At the end of a robot arm's forearm a servo sits in a seat that is open at the top, and this piece has to hold it down. Measured from the elbow axis, with the forearm toward -x, the seat runs from x = -116.5 to -90.5, is 46 mm wide and spans z = -12 to 9; behind it the forearm widens to 49 mm. The servo's axis lies along y at x = -134.9, z = 5.2, its case is 32 mm wide with its top at z = 17.55 and its rear end at x = -99.8, and its upper screw holes are at z = 15.45, at x = -105.9 on the +y side and -102.15 on the -y side, where its cables also leave. Its lower screws, at the same x and at z = -5.05, hold it to the seat's cheeks and are driven when this piece is already on. Its two cable sockets lie between x = -122.3 and -117.1 and between z = -4.4 and 14.8. It can twist its case with 2.94 N m about y. A fork turns round the servo axis with a 12 mm end radius, the folded upper link comes up to z = -15.4, and a flat cable of three 1.5 mm wires passes on the -y side. 200 are made a year.

The servo would lever itself up out of the seat, with about 2.94 / 0.0115 = 256 N over its 17 mm of hold. A sleeve round seat and servo takes that as tension in its two side walls, each 2.35 mm thick and at least 20 mm long beside the screw holes and the cut for the sockets: about 3 MPa. Printed in PLA standing on one rim, it has its layers along that pull. The top, 2.6 mm thick, is stressed far more, as it carries the load to the walls in bending. Taken as a beam built in at both walls, with 128 N on each rib 8.1 mm from them, it bears about 780 N mm at either end: 35 MPa over some 20 mm of its length, where PLA breaks at about 50 MPa. The thin walls alone couldn't hold its ends so, but above the seat they are 9.4 mm thick and, after 0.1 mm of play, lean against the servo's sides. So it holds a stalled servo, but without much to spare. The floor under the seat bends only until its 0.15 mm of play is gone and the seat bears beside the walls.

It slides on from the front until it meets the wider forearm. Its front edge at x = -119 stays 15.9 mm from the servo axis, outside the fork's 12 mm. Its underside at z = -14.4 clears the folded link by 1 mm.

Ribs on the servo's top grip it by 0.05 mm, and ribs under the seat just touch it. The servo's upper M2 screws pass through the sleeve, so it needs no screws of its own, and two more bores let the screwdriver through to the lower ones. The front edge is cut back at the cable sockets, and a clip on the side holds the cable, with a ramp that carries its hooks in printing. Top and bottom have diamond holes.

CAD program (CadQuery, mm):

```python
"""Wrist motor holder."""

from math import copysign
import cadquery as cq

TILT_X, TILT_Z = -134.9, 5.2
SERVO_TAIL = 35.1
SERVO_W = 24.7
SERVO_DECK = 16
SERVO_STRIP = 17.1
STRIP_W = 14
MOUNT_Y = 10.25
MOUNT_DRIVEN = 29
MOUNT_IDLER = 32.75
PORT_X = 15.2
PORT_BLOCK = (5.2, 19.2)
WIRE_D = 1.5
FIT, SNUG, LEAD_IN = 0.15, 0.1, 0.5  # play a side to slide and to push, chamfer
POCKET_HALF = SERVO_DECK + SNUG  # a servo's pocket, across its screws
CRUSH_D, CRUSH, CRUSH_SPREAD, CRUSH_RAMP = 3, 0.05, 8, 2  # ribs that grip a servo, so that its case can't rock under torque
ARM_R = 12
M2_CLEAR, M2_BORE, M2_SEAT = 2.2, 4.4, 18  # the seat's depth
CLIP_W, CLIP_H, CLIP_WAY, CLIP_GAP, CLIP_RAMP = 11.6, 3.7, (6.4, 2.2), 1.8, 4
DIAMOND, DIAMOND_PITCH = (4.8, 3.6), (9.6, 8)
FAR = 150  # a cut that goes right through
NECK = -90.5
FORE_END, FORE_SEAT_Y, FORE_R = -116.5, 23, 5
FORE_CHEEK_Z = 9
SLEEVE_FRONT, SLEEVE_Y, SLEEVE_Z, SLEEVE_R = -119, 25.5, (-14.4, 20.3), 6.5
SLEEVE_RAIL, SLEEVE_CLIP_X, SLEEVE_HOLES_X = (-19, -16.5, 2), -111.3, -107.5

# the servo in the link that carries it
SEAT = cq.Location(cq.Plane((TILT_X, 0, TILT_Z), (1, 0, 0), (0, 1, 0)))
# x along the cable, z out of the face
CLIP = cq.Location(cq.Plane((SLEEVE_CLIP_X, -SLEEVE_Y, 0), (-1, 0, 0), (0, -1, 0)))


def block(x, y, z):
    """A box between limits; a single number stands for that much to either side."""
    spans = [sorted(v) if isinstance(v, tuple) else (-v, v) for v in (x, y, z)]
    low = tuple(a for a, _ in spans)
    return cq.Workplane("XY", origin=low).box(*(b - a for a, b in spans), centered=False)


def teardrop(d, length):
    """A bore along +z whose roof, toward -x, prints without support."""
    r = d / 2
    roof = (
        cq.Workplane("XY")
        .polyline([(0, 0), (-r * 0.7, r * 0.7), (-r * 1.25, r * 0.15), (-r * 1.25, -r * 0.15), (-r * 0.7, -r * 0.7)])
        .close()
        .extrude(length)
    )
    return cq.Workplane("XY").circle(r).extrude(length).union(roof)


def screw_way(clear, bore, grip):
    """Clearance hole below z = 0 and counterbore above it."""
    return teardrop(bore, FAR / 3).union(cq.Workplane("XY").circle(clear / 2).extrude(-grip))


def servo_room(mouth, start=-SERVO_TAIL, end=SERVO_TAIL + FIT):
    """The pocket for a servo, with channels for its strips, a lead-in at x = mouth and the ways for its screws."""
    half = SERVO_W / 2 + FIT
    lead_in = (
        cq.Workplane("YZ", origin=(mouth - LEAD_IN, 0, 0))
        .rect(2 * (half + 2 * LEAD_IN), 2 * (POCKET_HALF + 2 * LEAD_IN))
        .workplane(offset=2 * LEAD_IN)
        .rect(2 * half, 2 * POCKET_HALF)
        .loft()
    )
    room = (
        block((start, end), half, POCKET_HALF)
        .union(block((start, end), STRIP_W / 2 + 2 * FIT, SERVO_STRIP + 2 * FIT))
        .union(lead_in)
    )
    driven = screw_way(M2_CLEAR, M2_BORE, M2_SEAT - SERVO_DECK)
    idler = driven.rotate((0, 0, 0), (1, 0, 0), 180)
    for y in (-MOUNT_Y, MOUNT_Y):
        room = room.union(driven.translate((MOUNT_DRIVEN, y, M2_SEAT)))
        room = room.union(idler.translate((MOUNT_IDLER, y, -M2_SEAT)))
    return room


def crush_ribs(start, end, *faces, spread=CRUSH_SPREAD):
    """Two ribs along x for each face at that y, which they grip from outside; both their ends are ramps."""
    r = CRUSH_D / 2
    rib = (
        cq.Workplane("XY")
        .polyline([(start, 0), (start, r - 2 * FIT), (start + CRUSH_RAMP, r), (end - CRUSH_RAMP, r), (end, r - 2 * FIT), (end, 0)])
        .close()
        .revolve(360, (0, 0, 0), (1, 0, 0))
    )
    room = block((start, end), (min(0, *faces) - 1, max(0, *faces) + 1), FAR)
    return [
        rib.translate((0, y + copysign(r - CRUSH, y), side * spread)).intersect(room)
        for y in faces
        for side in (-1, 1)
    ]


def cable_clip(length, root=1.5, ramp=CLIP_RAMP):
    """Two hooks that face each other over a flat bus cable; a ramp at their -x end carries them in printing."""
    side = cq.Workplane("XZ").rect(length, 2 * CLIP_H).extrude(CLIP_W, both=True).edges("|Y").chamfer(0.6)
    clip = (
        block(length / 2, CLIP_W / 2, (-root, CLIP_H))
        .edges("|X and >Z")
        .chamfer(1)
        .cut(block(length, CLIP_WAY[0] / 2, (0, CLIP_WAY[1])))
        .cut(block(length, CLIP_GAP / 2, (CLIP_WAY[1] / 2, 2 * CLIP_H)))
        .intersect(side)
    )
    for y in (-CLIP_WAY[0] / 2, CLIP_W / 2):
        clip = clip.union(
            cq.Workplane("XZ", origin=(0, y, 0))
            .polyline([(0, -root), (0, CLIP_H - 1), (-length / 2, CLIP_H - 1), (-length / 2 - ramp, 0), (-length / 2 - ramp, -root)])
            .close()
            .extrude((CLIP_W - CLIP_WAY[0]) / 2)
        )
    return clip


def diamonds(depth):
    """Two rows of four diamond holes, their long way along x."""
    long, wide = DIAMOND
    hole = (
        cq.Workplane("XY")
        .polyline([(long / 2, 0), (0, wide / 2), (-long / 2, 0), (0, -wide / 2)])
        .close()
        .extrude(depth, both=True)
        .val()
    )
    return cq.Workplane("XY").rarray(*DIAMOND_PITCH, 2, 4).eachpoint(lambda loc: hole.moved(loc))


def fore_seat(more):
    """The forearm's end that the wrist motor holder slides over, with the servo above it."""
    return (
        block((-FAR, 0), FORE_SEAT_Y + more, (-ARM_R - more, FORE_CHEEK_Z + more))
        .edges("|X and <Z")
        .fillet(FORE_R - 1 + more)
    )


sleeve = (
    block((SLEEVE_FRONT, NECK), SLEEVE_Y, SLEEVE_Z)
    .edges("|X")
    .fillet(SLEEVE_R)
    .faces("<X or >X")
    .edges()
    .chamfer(0.6)
)
# rail along the cable side
sleeve = sleeve.union(block((SLEEVE_FRONT, NECK), SLEEVE_RAIL[:2], (SLEEVE_Z[1] - 1, SLEEVE_Z[1] + SLEEVE_RAIL[2])))
sleeve = sleeve.union(cable_clip(8.5).val().moved(CLIP))
sleeve = sleeve.cut(fore_seat(FIT))
sleeve = sleeve.cut(servo_room(SLEEVE_FRONT - TILT_X, end=FAR / 3).val().moved(SEAT))
# room for the sockets and their cables
ports = block((0, PORT_X + PORT_BLOCK[0] / 2 + WIRE_D), PORT_BLOCK[1] / 2 + 1, (-FAR, 0))
sleeve = sleeve.cut(ports.val().moved(SEAT))
# on the servo's top, and under the forearm
for rib in crush_ribs(FORE_END - TILT_X + 1, SERVO_TAIL, -SERVO_W / 2, TILT_Z + ARM_R + CRUSH):
    sleeve = sleeve.union(rib.val().moved(SEAT))
sleeve = sleeve.cut(diamonds(2 * ARM_R).translate((SLEEVE_HOLES_X, 0, TILT_Z)))

result = sleeve
```
